A servo's output shaft needs a front bearing that survives a stalled horn: 320 N across the shaft, at standstill or in slow swings of 90° each way. From the front face of the output gear's teeth, the hard ground 4.97 mm journal runs from 0 to 1.35 mm, and an O-ring of 0.5 mm cord lies directly ahead, in need of a wall behind it. The aluminium cover offers a 6.4 mm seat up to the same 1.35 mm, and the gear's face should be able to rest against the bearing with 0.03 mm of float. Grease is present, water stays beyond the seal, and 1,500 sets are built a year.

Only 0.7 mm of radius is free between journal and seat. A ball bearing that thin would be dented by 320 N, so I choose a plain bush in phosphor bronze, turned and reamed in one holding.

The bore is 5.0 mm, which gives 0.03 mm of play. The length is 1.32 mm, all that the float leaves. After a 0.15 mm chamfer at the rear, 1.17 mm carries load: 320 / (4.97 × 1.17) = 55 MPa, which bronze on hard steel stands at these slow movements.

The outside is 6.38 mm, 0.02 mm under the seat, for retaining compound. A press fit would close the thin bore. The rear face takes the gear's thrust, and the front face is the O-ring's rear wall, so both are cut square to the bore. A 0.1 mm chamfer on the outside leads the bush into its seat.

CAD program (FreeCAD, mm):

```python
"""Output bush. Its rear face takes the output gear's thrust; its front face closes the seal groove.

Z 0 is the bush's rear face, 0.03 mm ahead of the front face of the gear's teeth; Z points toward the O-ring.
The levels below are heights above the servo's rear face, and serve only to find the bush's length.
"""

import FreeCAD as App
import Part
from FreeCAD import Vector

LENGTH = 27.5
LEAD_IN = 0.1
CHAMFER = 0.15
FIRST_FACE = 0.6
SECOND_FACE = 0.7
THIRD_FACE = 1.5
LAST_FACE = 4.2
DECK, PLATE_T = 16, 1
WHEEL_GAP, PLATE_GAP, END_FLOAT = 0.3, 0.2, 0.03  # overlapping wheels stay 0.18 apart at the ends of their float
THRUST_H = 0.07
SHIM_T = 0.1
LOWER_LEVEL = DECK + SHIM_T + END_FLOAT + THRUST_H
CENTRE_LEVEL = LOWER_LEVEL + FIRST_FACE + WHEEL_GAP
UPPER_LEVEL = CENTRE_LEVEL + SECOND_FACE + WHEEL_GAP
PLATE_LEVEL = UPPER_LEVEL + THIRD_FACE + PLATE_GAP
OUTPUT_LEVEL = PLATE_LEVEL + PLATE_T + END_FLOAT + THRUST_H
SLIP = 0.02
SHAFT_LIP = 0.4
SHAFT_SEAL_W = 0.65
BUSH_BORE = 5
BUSH_D = 6.4
BUSH_LEVEL, SEAL_LEVEL = OUTPUT_LEVEL + LAST_FACE + END_FLOAT, LENGTH - SHAFT_LIP - SHAFT_SEAL_W
BUSH_L = SEAL_LEVEL - BUSH_LEVEL


def turned(points):
    """A section through Z, from (radius, height) corners."""
    corners = [Vector(r, 0, z) for r, z in points]
    return Part.Face(Part.makePolygon(corners + corners[:1]))


BUSH_R = (BUSH_D - SLIP) / 2
BUSH_BLANK = [(BUSH_R, 0), (BUSH_R, BUSH_L - LEAD_IN), (BUSH_R - LEAD_IN, BUSH_L)]

bore = BUSH_BORE / 2
section = turned([(bore, CHAMFER), (bore + CHAMFER, 0), *BUSH_BLANK, (bore, BUSH_L)])

result = section.revolve(Vector(0, 0, 0), Vector(0, 0, 1), 360)
Part.show(result)
```
